We need the housing of an oil-filled door closer, 100,000 a year. x runs from the middle of the screw pattern, z from the door face, y from the centre plane.

- Four 5 mm countersunk screws, 169 by 19 mm.
- Piston: 34 mm bore along x at z 38.5, floor at x 74.5, where a 33 mm spring seats. An M36 x 1.5 plug with a 38 mm sealed head closes it at x -78.
- Spindle: along y at x -3.5, z 27.5. On one side an 18 mm thrust washer stops at y -17.5, then come a 16 x 10 mm needle cup from -17.7 and a 12 x 2 O-ring; on the other, an M20 x 1 bearing nut, sealed by a 20 x 1.5 O-ring, seats at y 25.5. A 34 mm cap turns with the spindle on the first side, its rim at y -26.5.
- Two M8 x 1 needle valves from x -78, at y ±8.5, z 14.5, with 9 mm sealed heads. They must not screw out.
- Oil ports, 2.5 mm, valve to bore: x -48.75 and -20 at +y; -57.5 and -41.25 at -y.

Oil reaches 50 bar; each bearing takes up to 2.4 kN. Keep within 210 mm length and 70 mm height. It is in plain view.

Bosses, feet and crossing bores in one visible, oil-tight piece point to pressure die casting in aluminium A380, then machining and black paint. The outside has 1 degree of draft. The door side is cored out at 2 degrees, leaving 3.5 mm round the cylinder and ribs between. The model's casting is solid where the cylinder and the spindle's bore go; pins in the die must core these too, with stock left to machine, so that no thick lumps invite pores. Sharp inner edges would tear the metal as it shrinks and wear the die, so the pocket's cells have 3 mm corners at the door face and a 1 mm radius round the roof. Where the cylinder, the posts and the housings of the spindle and valves run into the cells or each other, the model is still sharp; a note on the casting's drawing, "inner edges R1", has the toolmaker cut those radii into the die.

Oil pressure stretches the wall most beside the plug's seal, where it is 2.3 mm thick at the sides and 2.0 mm toward the valves' bores: at most 5 MPa × 19/2.0 = 48 MPa, which the alloy carries easily.

The ports are drilled straight in from the door face through cast posts. Each is closed by a 4 mm steel ball driven into a 3.93 mm hole, so no slanted drilling is needed. The plug's and valves' bores open with a 20 degree cone, so their O-rings enter uncut. A foot at each end puts the screws outside the cylinder, for 182 mm overall.

After the valves are in, a punch raises two lugs at each mouth. They leave 7.8 mm, less than a valve's head.

The model, in CadQuery:

```python
"""Body. Once the valves are in, each mouth is staked on two sides, so that they can't be screwed out."""

from math import cos, radians, sin, tan
import cadquery as cq

LENGTH, HEIGHT, END_X = 182, 60, 78
BASE_W, TOP_W, SIDE_H, DRAFT = 44, 20, 47.5, 1
CHAMFER_R, END_R = 4, 1
FOOT_H, FOOT_W, FOOT_R = 7, 29, 1
FIX_X, FIX_Y, FIX_D, FIX_SINK = 169, 19, 5.5, 10.5  # for 5 mm countersunk screws
SPINDLE_X, SPINDLE_Z = -3.5, 27.5
CAP_BOSS_D, CAP_BOSS_Y = 34.5, 26
SPIGOT_D, SPIGOT_Y = 22, 31.5  # bearing housing under the cap
NUT_BOSS_D, NUT_BOSS_Y = 28, 25.5  # arm side
BORE, BORE_Z, BORE_END, WALL = 34, 38.5, 74.5, 3.5  # blind bore
BORED_TO, ROUGH_D = 70, 33.5  # its last stretch is only drilled, and seats the outer spring's end coil
POCKET_H, POCKET_DRAFT, RIBS, POST_D, VALVE_WALL = 26.5, 2, (30, 52), 7.7, 2  # the mounting face is cored out
CELL_R, ROOF_R = 3, 1  # radii of the pocket's cells: corners at the mounting face, and round the roof
LEAD_IN, PLUG_LEAD, VALVE_LEAD = 20, 2, 1.2  # angle and depths of the cones that an O-ring enters by
PLUG_THREAD, PLUG_PITCH, PLUG_SEAT_D = 36, 1.5, 38
PLUG_HEAD = 8
PLUG_L = 18
PLUG_STOP = 22
GROOVE_W = 2.65
PLUG_DRILL, PLUG_TAPPED, PLUG_BORED = PLUG_THREAD - PLUG_PITCH, PLUG_L + 2.5, PLUG_STOP + 1
CUP_L = 10
THRUST_Y, CUP_Y, CUP_SEAT_D = 17.5, 17.7, 15.97
GLAND_D, LIP_D = 15.5, 12.2  # a turning seal: the 2 mm cord is squeezed by an eighth
GLAND_Y = CUP_Y + CUP_L
NUT_THREAD, NUT_PITCH, NUT_TAPPED_Y = 20, 1, 8.5
NUT_DRILL = NUT_THREAD - NUT_PITCH
NUT_SEAL_D, NUT_SEAL_H = 23, 1.15
PISTON_X = PLUG_STOP - END_X
HEAD_LAND = 9
VALVE_Y = 8.5
VALVE_Z = 14.5
VALVE_THREAD = 8
VALVE_BORE, VALVE_BORE_L, VALVE_TAPPED = 9, 12.5, 23
CHAMBER_D, CHAMBER_DEPTH, PASSAGE_D = 7, 32.5, 4.5
STAKE_D, STAKE_W, STAKE_DEPTH, LUG_D, LUG_T = 11.2, 5, 0.5, 7.8, 1  # the punch's mark, and the lugs that it raises
PORT_D = 2.5
PORT_DEPTH = 25.9
STOPPER_D = 3.93
STOPPER_DEPTH = 5.5
SWEEP_SHUTS, LATCH_OPENS = 6, 7  # strokes at which the head land covers the sweep inlet and uncovers the latch outlet
SWEEP_IN, SWEEP_OUT = PISTON_X + SWEEP_SHUTS + PORT_D / 2, -20
LATCH_IN, LATCH_OUT = PISTON_X - 1.5, PISTON_X + HEAD_LAND + LATCH_OPENS - PORT_D / 2
PORTS = [(SWEEP_IN, VALVE_Y), (SWEEP_OUT, VALVE_Y), (LATCH_IN, -VALVE_Y), (LATCH_OUT, -VALVE_Y)]
PASSAGES = [(VALVE_Y, END_X + SWEEP_OUT + 2), (-VALVE_Y, END_X + LATCH_OUT + 2)]  # y, depth
SPINDLE, CYLINDER = (SPINDLE_X, 0, SPINDLE_Z), (-END_X, 0, BORE_Z)
ALONG_X, ALONG_Y, ALONG_Z = "ZX", "XY", "XZ"  # planes whose local y is the axis of a round piece


def turned(plane, origin, *points):
    """The round solid about the plane's local y, from (diameter, y) points of its half section."""
    return (
        cq.Workplane(plane, origin=origin)
        .polyline([(d / 2, y) for d, y in points])
        .close()
        .revolve(360, (0, 0, 0), (0, 1, 0))
    )


def point(d, angle=140):
    """Length of a drill's point."""
    return d / 2 / tan(radians(angle / 2))


def cradle(plane, origin, d):
    """Section of a round housing that hangs from the cylinder, with draft."""
    c, s = cos(radians(POCKET_DRAFT)), sin(radians(POCKET_DRAFT))
    x, y = d / 2 * c, -d / 2 * s
    top_x, top_y = x + BORE / 2 * s, y + BORE / 2 * c
    return (
        cq.Workplane(plane, origin=origin)
        .moveTo(-x, y)
        .threePointArc((0, -d / 2), (x, y))
        .lineTo(top_x, top_y)
        .lineTo(-top_x, top_y)
        .close()
    )


def valve_way(y, d, length):
    """A housing along x, with draft on its end too."""
    h = BORE / 2
    slope = h * tan(radians(POCKET_DRAFT))
    side_view = (
        cq.Workplane("XZ", origin=(-END_X, BASE_W, VALVE_Z))
        .polyline([(0, -h), (length - slope, -h), (length + slope, h), (0, h)])
        .close()
        .extrude(2 * BASE_W)
    )
    return cradle("YZ", (-END_X, y, VALVE_Z), d).extrude(length + 1).intersect(side_view)


def pocket():
    # The hollow behind the mounting face: rounded cells between the ribs, less the cylinder, cross bore, valve ways and posts.
    # Where these run into the cells or each other, the casting drawing's note gives the radius, 1 mm
    slope = POCKET_H * tan(radians(POCKET_DRAFT))
    w = (WALL + 1) / 2 - slope  # half a rib's width at the mounting face
    sides = [WALL - END_X, *[x + side for x in RIBS for side in (-w, w)], END_X - WALL]
    hollow = cq.Workplane("XY")
    for start, end in zip(sides[::2], sides[1::2]):
        outline = cq.Sketch().rect(end - start, BASE_W - 2 * WALL).vertices().fillet(CELL_R)
        cell = (
            cq.Workplane("XY", origin=((start + end) / 2, 0, 0))
            .placeSketch(outline)
            .extrude(POCKET_H, taper=POCKET_DRAFT)
            .faces(">Z")
            .edges()
            .fillet(ROOF_R)
        )
        hollow = hollow.union(cell)
    hollow = hollow.cut(
        turned(ALONG_X, CYLINDER, (0, 0), (PLUG_THREAD + 2 * WALL, 0), (PLUG_THREAD + 2 * WALL, PLUG_TAPPED),
               (BORE + 2 * WALL, PLUG_BORED + WALL), (BORE + 2 * WALL, LENGTH), (0, LENGTH))
    )
    hollow = hollow.cut(
        cradle("XZ", (SPINDLE_X, BASE_W, SPINDLE_Z), NUT_THREAD + 2 * WALL).extrude(2 * BASE_W)
    )
    for y, passage in PASSAGES:
        for d, depth in ((VALVE_BORE, VALVE_BORE_L), (CHAMBER_D, CHAMBER_DEPTH), (PASSAGE_D, passage + 1)):
            hollow = hollow.cut(valve_way(y, d + 2 * VALVE_WALL, depth + VALVE_WALL))
    post = cq.Workplane(obj=cq.Solid.makeCone(POST_D / 2, POST_D / 2 + slope, POCKET_H))
    for x, y in PORTS:
        hollow = hollow.cut(post.translate((x, y, 0)))
    return hollow


def make_casting():
    """The body's outside, as it leaves the die."""
    lean = tan(radians(DRAFT))
    side, end = BASE_W / 2 - SIDE_H * lean, END_X + HEIGHT / 2 * lean
    side_view = (
        cq.Workplane("XZ", origin=(0, BASE_W, 0))
        .polyline([(-end, 0), (end, 0), (end - HEIGHT * lean, HEIGHT), (-end + HEIGHT * lean, HEIGHT)])
        .close()
        .extrude(2 * BASE_W)
    )
    casting = (
        cq.Workplane("YZ", origin=(-end, 0, 0))
        .polyline([(-BASE_W / 2, 0), (BASE_W / 2, 0), (side, SIDE_H), (TOP_W / 2, HEIGHT),
                   (-TOP_W / 2, HEIGHT), (-side, SIDE_H)])
        .close()
        .extrude(2 * end)
        .edges("|X")
        .edges("not <Z")
        .fillet(CHAMFER_R)
        .intersect(side_view)
        .faces("<X or >X")
        .edges("not <Z")
        .fillet(END_R)
    )
    foot = (
        cq.Sketch()
        .polygon([(end - WALL, -BASE_W / 2), (end, -BASE_W / 2), (LENGTH / 2, -FOOT_W / 2), (LENGTH / 2, FOOT_W / 2),
                  (end, BASE_W / 2), (end - WALL, BASE_W / 2), (end - WALL, -BASE_W / 2)])
        .vertices(">X")
        .fillet(2)
    )
    feet = cq.Workplane("XY").placeSketch(foot).extrude(FOOT_H, taper=DRAFT).mirror("YZ", union=True)
    # a cove at the root of each foot
    x, z = end - (FOOT_H + FOOT_R) * lean + FOOT_R, FOOT_H + FOOT_R
    mid = FOOT_R * cos(radians(45))
    coves = (
        cq.Workplane("XZ", origin=(0, side - END_R, 0))
        .moveTo(x - 2 * FOOT_R, z - 2 * FOOT_R)
        .lineTo(x, z - 2 * FOOT_R)
        .lineTo(x, z - FOOT_R)
        .threePointArc((x - mid, z - mid), (x - FOOT_R, z))
        .lineTo(x - 2 * FOOT_R, z)
        .close()
        .extrude(2 * (side - END_R))
        .mirror("YZ", union=True)
    )
    cap_side = turned(ALONG_Y, SPINDLE, (0, 0), (CAP_BOSS_D + 1.5, 0), (CAP_BOSS_D, -CAP_BOSS_Y),
                      (SPIGOT_D + 0.5, -CAP_BOSS_Y), (SPIGOT_D, -SPIGOT_Y), (0, -SPIGOT_Y))
    arm_side = turned(ALONG_Y, SPINDLE, (0, 0), (NUT_BOSS_D + 2, 0), (NUT_BOSS_D, NUT_BOSS_Y), (0, NUT_BOSS_Y))
    # ring pocket under the cap
    ring = turned(ALONG_Y, SPINDLE, (SPIGOT_D + 0.5, -CAP_BOSS_Y), (SPIGOT_D + 1.2, WALL - CAP_BOSS_Y),
                  (CAP_BOSS_D - 6, WALL - CAP_BOSS_Y), (CAP_BOSS_D - 5, -CAP_BOSS_Y))
    return casting.union(feet).union(coves).union(cap_side).union(arm_side).cut(pocket()).cut(ring)


def mouth(d, depth):
    """The first (diameter, z) points of a bore with a lead-in; the cone starts outside the drafted end face."""
    return (0, -1), (d + 2 * (depth + 1) * tan(radians(LEAD_IN)), -1), (d, depth)


def make_machined_body():
    body = (
        make_casting()
        .copyWorkplane(cq.Workplane("XY", origin=(0, 0, FOOT_H)))
        .rarray(FIX_X, FIX_Y, 2, 2)
        .cskHole(FIX_D, FIX_SINK, 90)
    )
    body = body.cut(
        turned(ALONG_X, CYLINDER, *mouth(PLUG_SEAT_D, PLUG_LEAD), (PLUG_SEAT_D, PLUG_HEAD), (PLUG_THREAD, PLUG_HEAD),
               (PLUG_THREAD, PLUG_TAPPED), (PLUG_DRILL, PLUG_TAPPED), (PLUG_DRILL, PLUG_BORED),
               (BORE, PLUG_BORED), (BORE, END_X + BORED_TO), (ROUGH_D, END_X + BORED_TO),
               (ROUGH_D, END_X + BORE_END), (0, END_X + BORE_END))
    )
    # cross bore: nut, pinion, bearing, seal
    body = body.cut(
        turned(ALONG_Y, SPINDLE, (0, NUT_BOSS_Y), (NUT_SEAL_D, NUT_BOSS_Y), (NUT_SEAL_D, NUT_BOSS_Y - NUT_SEAL_H),
               (NUT_THREAD, NUT_BOSS_Y - NUT_SEAL_H), (NUT_THREAD, NUT_TAPPED_Y), (NUT_DRILL, NUT_TAPPED_Y),
               (NUT_DRILL, -THRUST_Y), (CUP_SEAT_D, -THRUST_Y), (CUP_SEAT_D, -GLAND_Y), (GLAND_D, -GLAND_Y),
               (GLAND_D, -GLAND_Y - GROOVE_W), (LIP_D, -GLAND_Y - GROOVE_W), (LIP_D, -SPIGOT_Y),
               (0, -SPIGOT_Y))
    )
    for y, depth in PASSAGES:  # valve seats and return passages
        body = body.cut(
            turned(ALONG_X, (-END_X, y, VALVE_Z), *mouth(VALVE_BORE, VALVE_LEAD), (VALVE_BORE, VALVE_BORE_L),
                   (VALVE_THREAD, VALVE_BORE_L), (VALVE_THREAD, VALVE_TAPPED), (CHAMBER_D, VALVE_TAPPED),
                   (CHAMBER_D, CHAMBER_DEPTH), (PASSAGE_D, CHAMBER_DEPTH), (PASSAGE_D, depth),
                   (0, depth + point(PASSAGE_D, 118)))
        )
    for x, y in PORTS:  # drilled from the mounting face and stopped with balls
        body = body.cut(
            turned(ALONG_Z, (x, y, 0), (0, 0), (STOPPER_D, 0), (STOPPER_D, STOPPER_DEPTH),
                   (PORT_D, STOPPER_DEPTH + point(STOPPER_D - PORT_D)), (PORT_D, PORT_DEPTH),
                   (0, PORT_DEPTH + point(PORT_D)))
        )
    return body


punch = (
    cq.Sketch()
    .circle(STAKE_D / 2)
    .rect(2 * STAKE_D, STAKE_W, mode="i")
    .circle(LUG_D / 2, mode="s")
)
body = make_machined_body()
for y in (VALVE_Y, -VALVE_Y):
    marks = cq.Workplane("YZ", origin=(-END_X + STAKE_DEPTH, y, VALVE_Z)).placeSketch(punch)
    body = body.cut(marks.extrude(-LUG_T)).union(marks.extrude(LUG_T))

result = body
```
